Samples enter a low-oxygen chamber through an airlock, whose floor must carry 4 kg and let 85 mm wide culture plates slide from the mouth to the inner hatch. Take the hatch's lower edge, in the chamber wall's outer face, as datum: the floor is level with it and spans 182 mm to the airlock's side wall, and 264 mm from a front panel leaning back 14° to the back wall. The front panel's mouth is 150 mm wide, and at the panel's inner face its lower edge lies 5 mm below the datum. All four neighbours are acrylic, the joints must hold nitrogen, the surface is wiped with dilute peroxide, and 150 are made a year.

A flat sheet with no lip or groove lets plates slide and wipes clean. It is acrylic, so all four edges can be joined gas-tight to their neighbours with solvent cement, and it is routed, with the front edge bevelled 14° to lie flat against the leaning panel.

The front joint decides the thickness. The mouth's edge lies 5 mm below the floor's surface, so only what reaches lower can be cemented there. A 10 mm sheet leaves 5 mm of joint across the mouth; a 6 mm one would leave 1 mm, too little to seal dependably.

Strength then follows. With 4 kg, or 40 N, in the middle of the 182 mm span and only an 85 mm strip bearing it, the stress is 40 x 182/4 / (85 x 10²/6) = 1.3 MPa. The sheet has no holes, so nothing but its edges can leak.

The model, in FreeCAD:

```python
"""Lock floor. Its underside is at z = 0; the datum, the hatch's lower edge in the chamber wall's outer face, is at x = 315, z = 10."""

import math
import FreeCAD as App
import Part
from FreeCAD import Vector

THICK = 10
THIN = 6
SLOPE = 14
BASE = 8
HALF = 315
LOCK_X, LOCK_Y, LOCK_Z = (HALF, 497), 292, (95, 282)  # the floor is level with the hatch
COS, TAN = (f(math.radians(SLOPE)) for f in (math.cos, math.tan))


def front_y(z, n=0):
    return (z - BASE) * TAN - n / COS


x = LOCK_X
foot = LOCK_Z[0] - THICK
t = THICK
n = -THIN
rear = LOCK_Y

profile = Part.makePolygon([
    Vector(x[0], front_y(foot, n), 0),
    Vector(x[0], rear, 0),
    Vector(x[0], rear, t),
    Vector(x[0], front_y(foot + t, n), t),
    Vector(x[0], front_y(foot, n), 0),
])

result = Part.Face(profile).extrude(Vector(x[1] - x[0], 0, 0))
Part.show(result)
```
